The machine's tube loader stands in a wedge-shaped steel frame of its own. This is the frame's bottom member, one along each side. Measure x from the end next to the machine. Cover sheets lie against both ends of the frame, on faces 942 mm apart. Posts 30 square stand on the member at x 15 and 927, flush with its sides, and a cross-tie 30 square meets its inner side at 927. Levelling feet sit at x 58.5 and 853.5, 30 inboard of the posts' axes. A lift-out side panel, 1.5 thick, stands on top with its face 3 in from the outside. The loader weighs an estimated 80 kg. On an uneven floor it can rock on two feet, 390 N each. It stays indoors, in a clean room. Yearly demand is 80.

Posts and tie are 30 mm square, so a 30 x 30 x 2 tube in S235 lets them meet flush and be welded. It is sawn square at 942, which puts both ends against the cover sheets. Its outer corners have a radius of 3, so the side panel just stands on the flat. The worst bending comes from a post 73.5 beyond its foot: 390 x 73.5 / 1,960 = 15 MPa. The feet also sit 30 to one side and twist the member. A closed tube takes that with 390 x 30 / (2 x 28² x 2) = 3.7 MPa, where an open angle would turn much further. A 4 mm hole in the underside vents the tube during welding, once its ends are closed. Powder coating follows with the whole frame.

The model, in FreeCAD:

```python
"""Wedge sill."""

import FreeCAD as App
import Part
from FreeCAD import Vector

SKIN = 1.5
VENT_D = 4  # vented for welding
WEDGE_X = (1635, 2580)
WEDGE_TUBE, WEDGE_WALL, WEDGE_R = 30, 2, 3


def square_bar(length, side, r):
    """A square bar along x, centred on the axis, with its long edges rounded."""
    bar = Part.makeBox(length, side, side, Vector(0, -side / 2, -side / 2))
    return bar.makeFillet(r, [e for e in bar.Edges if e.BoundBox.XLength > length / 2])


def extent(span):
    return span[1] - span[0]


def wedge_tube(length):
    """A tube along x."""
    outer = square_bar(length, WEDGE_TUBE, WEDGE_R)
    inner = square_bar(length, WEDGE_TUBE - 2 * WEDGE_WALL, WEDGE_R - WEDGE_WALL)
    # The vent goes through the bottom wall only
    vent = Part.makeCylinder(VENT_D / 2, WEDGE_TUBE / 2, Vector(length / 2, 0, -WEDGE_TUBE / 2 - 1))
    return outer.cut(inner).cut(vent)


tube = wedge_tube(extent(WEDGE_X) - 2 * SKIN)

result = tube
Part.show(result)
```
